- Tie together the two side plates of a crawler's track frame. Only the inner plate is fixed to the hull, so the outer one hangs mainly on this piece.
- Datum: the front idler's axis, lengths measured to the rear. The plates are 6 mm thick, with inner faces 80 mm apart.
- Rollers of 100 mm diameter sit at 210, 430 and 650 mm, 74 mm below the datum, and one at 450 mm, 74 mm above it.
- A tensioning rod reaches back to 360 mm; the rear sprocket's teeth start at 758 mm.
- Worst load: 2 kN upwards on the outer plate, with the machine standing on one roller.
- Under water and in silt.
- Needed: 80 a year.

The rollers leave a free band 48 mm high, from 24 mm below the axis to 24 mm above. An 80 x 40 mm box section fills the gap between the plates and clears the rollers by 4 mm on each side.

It runs from 390 to 730 mm, 30 mm behind the tensioning rod and 28 mm ahead of the sprocket. The length matters. When the outer plate is pushed up, the top and bottom walls bend like two wide leaves. Each carries 1 kN across a 74 mm span, or 37 N·m at its edges. Over 340 mm of 3 mm wall that is about 73 MPa.

S235 is enough for this and welds easily to the plates. The piece is sawn square from stock and needs no holes. Its closed sides lie flat against both plates, giving long weld seams above and below.

The part in CadQuery (millimetres):

```python
"""Track beam. z runs to the rear from its front end, which lies 390 mm behind the idler's axis."""

import cadquery as cq

TUBE_WALL, TUBE_R = 3, 5
CHEEK_GAP = 80
BEAM_U, BEAM_H = (390, 730), 40

length = BEAM_U[1] - BEAM_U[0]

outer = cq.Workplane("XY").rect(CHEEK_GAP, BEAM_H).extrude(length).edges("|Z").fillet(TUBE_R)
bore = (
    cq.Workplane("XY")
    .rect(CHEEK_GAP - 2 * TUBE_WALL, BEAM_H - 2 * TUBE_WALL)
    .extrude(length)
    .edges("|Z")
    .fillet(TUBE_R - TUBE_WALL)
)

result = outer.cut(bore)
```
